This lid closes the pod of a drone's sprayer and carries the lower end of a rubber neck boot. Sizes are in mm from the rim's top face, x aft from the tilt axis.

- The lid covers the rim to 0.6 inside its edge. This outline has a flat nose at x = -138, sides bowed at radius 350 to a half width of 92 at x = 0, and a straight taper from x = 116 to a half width of 32 at x = 177. Corner radii are 22, 50 and 20.
- A foam gasket lies on the rim and needs a gap of 1 mm.
- M3 threads are at (-108, ±65.4), (±42, ±80.4), (104, ±66.8) and (168, ±18).
- The boot's cuff, 98 in diameter and 6 long, stands square to the lid at x = 15.4, from 7.3 to 13.3 high.
- Drive parts reach 3 high, but some rise on into the boot: a gear wheel, to 25 fore and aft of the tilt axis and 17 from the middle, and smaller parts to 14 and 30.
- At the nose a 17 mm lance stands 1.5 above the rim. The gasket stops 5 to each side of the lance's middle, and sealant closes the gap.
- Rain and spray; 150 a year.

Two seals meet in this lid: the flat one on the rim and the round one on the boot.

For the boot, a ring of 102 mm outside diameter rises from the lid. Its 98.2 mm seat is 6 mm deep, so the whole cuff is bonded with 0.1 mm of glue all round. The 94 mm opening below leaves a ledge for the cuff to stand on, and lets the drive reach up through it.

Elsewhere the skin is 1.6 mm thick, with its underside 4.4 mm above the rim, clear of the drive. A 4.5 mm bevel round the edge sheds water. At the screws, 9 mm columns touch the rim and set the 1 mm gap. Their slots of 3.6 × 4.4 mm point to the pattern's middle and absorb uneven shrinkage. They lie inside the gasket, though, where rain would seep under bare screw heads into the pod. So all ten heads are bedded in sealant, which is renewed each time the lid has been off.

A shallow relief clears the lance by 0.3 mm, which sealant fills. PA12 is sintered, as 150 a year would not repay a mould of this size.

CAD program (build123d, mm):

```python
"""Pod lid. z = 0 is its flat top, 6 above the rim's top face; x = 0 is the tilt axis."""

import math
from functools import cache
from build123d import *

BOND = 0.1  # glue gap on a diameter
CUT = Mode.SUBTRACT
SLOT_D, SLOT_RUN = 3.6, 0.8  # M3 holes in sintered covers are ISO 273 coarse, and slotted by so much, as the covers shrink unevenly
GASKET_GAP = 1
NECK_D = 102
NECK_RIM = -41
BOOT_D = 98
BOOT_CUFF = 6
BOOT_BEND = 72
PIVOT_Z = -91
TILT = 30
POD_FRONT, POD_REAR, POD_HALF, POD_SIDE_R, POD_CREASE, POD_TAIL = -138, 177, 92, 350, 116, 32
RIM_Z = (-17, -6)
POD_WALL = 1.6
LID_SCREW_X, LID_INSET, LID_SEAT = (-108, -42, 42, 104), 9, -2
LANCE_Z = -13
LANCE_D = 17


def boss(d, z0, z1, places=((0, 0),), mode=Mode.ADD):
    """Cylinders from z0 to z1, at points or along the z axis of frames."""
    with Locations(*[(p if isinstance(p, Location) else Pos(*p)) * Pos(0, 0, (z0 + z1) / 2) for p in places]):
        Cylinder(d / 2, abs(z1 - z0), mode=mode)


def hole(d, z0, z1, places=((0, 0),)):
    boss(d, z0, z1, places, CUT)


def slotted(d, z0, z1, places, mode=CUT):
    """Short slots that point to the middle of their pattern."""
    middle = sum((Vector(p) for p in places), Vector()) / len(places)
    for p in places:
        extrude(facing((*p, z0), Z, Vector(p) - middle) * slot(d + SLOT_RUN, d), amount=z1 - z0, mode=mode)


def facing(at, way, across=None):
    """A frame at a point whose z axis points that way."""
    return Location(Plane(at, x_dir=across, z_dir=way))


def slot(length, width):
    with BuildSketch() as shape:
        SlotOverall(length, width)
    return shape.sketch


Z = Vector(0, 0, 1)
SIDES = (-1, 1)
ALONG_X = Rot(0, 90, 0)
POD_IN_NECK = Pos(0, 0, PIVOT_Z) * Rot(0, -TILT, 0)
BOOT_FOOT = (POD_IN_NECK.inverse() * Pos(BOOT_BEND, 0, NECK_RIM) * Rot(0, -TILT, 0) * Pos(-BOOT_BEND, 0, 0)).position
side_y = lambda x, inset=0: POD_HALF - POD_SIDE_R + math.sqrt((POD_SIDE_R - inset) ** 2 - x * x)
LID_SCREWS = [(x, s * side_y(x, LID_INSET)) for x in LID_SCREW_X for s in SIDES] + [(POD_REAR - LID_INSET, s * 18) for s in SIDES]


def pod_plan(z, inset=0):
    with BuildSketch() as plan:
        with BuildLine():
            for s in SIDES:
                ThreePointArc(*[(x, s * side_y(x)) for x in (POD_FRONT, 0, POD_CREASE)])
                Line((POD_CREASE, s * side_y(POD_CREASE)), (POD_REAR, s * POD_TAIL))
            Line(*[(POD_FRONT, s * side_y(POD_FRONT)) for s in SIDES])
            Line(*[(POD_REAR, s * POD_TAIL) for s in SIDES])
        make_face()
        for x, radius in ((POD_FRONT, 22), (POD_CREASE, 50), (POD_REAR, 20)):
            fillet([v for v in plan.vertices() if abs(v.X - x) < 0.01], radius)
    rim = plan.face().outer_wire()
    face = Face(rim.offset_2d(-inset) if inset else rim)
    return Pos(0, 0, z) * (face if face.normal_at().Z > 0 else -face)


@cache
def make_pod_lid():
    low, neck = RIM_Z[1], [(BOOT_FOOT.X, 0)]
    with BuildPart() as lid:
        extrude(pod_plan(low + GASKET_GAP), amount=-low - GASKET_GAP)
        chamfer(lid.edges().group_by(Axis.Z)[-1], 4.5)
        with BuildPart(mode=CUT) as room:
            extrude(pod_plan(low - 1, 2.2), amount=1 - low - POD_WALL)
            chamfer(room.edges().group_by(Axis.Z)[-1], 3.2)
        slotted(9, low, -1, LID_SCREWS, Mode.ADD)
        slotted(6.3, LID_SEAT, 0, LID_SCREWS)  # the heads are bedded in sealant, as the slots lie inside the gasket
        slotted(SLOT_D, low, 0, LID_SCREWS)
        boss(NECK_D, -1, BOOT_FOOT.Z, neck)
        hole(BOOT_D + 2 * BOND, BOOT_FOOT.Z - BOOT_CUFF, BOOT_FOOT.Z, neck)
        hole(BOOT_D - 4, low, BOOT_FOOT.Z, neck)
        hole(LANCE_D + 0.6, POD_FRONT - 1, POD_FRONT + 7, [Pos(0, 0, LANCE_Z) * ALONG_X])
    return lid.part


result = make_pod_lid()
```
